A pallet truck's support leg ends in two upright plates with load rollers between them. This piece closes the leg's tip and guides it into the pallet.

- The plates end at x = 0. Each is 12 mm thick, with outer faces 120 mm apart, and their ends reach from 32 to 72 mm above the floor.
- The nearest roller comes to 23 mm before x = 0.
- The pallet opening is 227.5 mm wide and 100 mm high. The truck enters at 0.3 m/s and may be some millimetres off line, so the tip will strike pallet blocks.
- A lowered fork covers the leg. Its underside is 84 mm above the floor, and it is 168 mm wide inside. A 10 mm cable tube is welded along under it, 4 mm outside the line of the leg's outer face; the tube's underside is 74 mm above the floor.
- The tip may reach 90 mm beyond the plates.
- The floor has steps of up to 4 mm.
- 600 are needed a year.

Knocks and guidance decide this piece, so it is a solid block rather than a folded cap that would dent. I cut it by plasma from 40 mm S235 plate. Laid flat, that thickness matches the 40 mm ends of the two side plates, so both weld over their full height with no step.

In plan it starts at the leg's full 120 mm and tapers over 70 mm to a blunt, rounded end. The corners have radii of 30 and 34 mm. A pallet block struck off line slides along the flank instead of catching on an edge.

The underside stays 32 mm above the floor, well over a 4 mm step. The top is 12 mm under the lowered fork, with 24 mm free on each side. The cable tube comes closest, 6.4 mm from the top outer edge. Everything is in the flat profile, so nothing needs machining.

The model, in build123d:

```python
"""Leg nose. x = 0 is at the side plates' ends, z = 0 at the underside, 32 mm above the floor.
LEG_NOSE_X and LEG_TIP are counted from the truck's bumper."""

from build123d import *

LEG_W = 120
LEG_TIP = 1355
LEG_NOSE_X = 1285
LEG_NOSE_T = 40


def outline(*corners):
    """A sketch through corners (x, y) or (x, y, radius)."""
    with BuildSketch() as sketch:
        Polygon(*[corner[:2] for corner in corners], align=None)
        for x, y, *radius in corners:
            if radius and radius[0]:
                fillet(sketch.vertices().sort_by_distance((x, y, 0))[0], radius[0])
    return sketch.sketch


def both_y(*half):
    """Corners, and their mirror images in y."""
    return [*half, *[(x, -y, *r) for x, y, *r in reversed(half)]]


with BuildPart() as nose:
    extrude(outline(*both_y((0, LEG_W / 2), (15, LEG_W / 2, 30), (LEG_TIP - LEG_NOSE_X, 36, 34))), LEG_NOSE_T)

result = nose.part
```
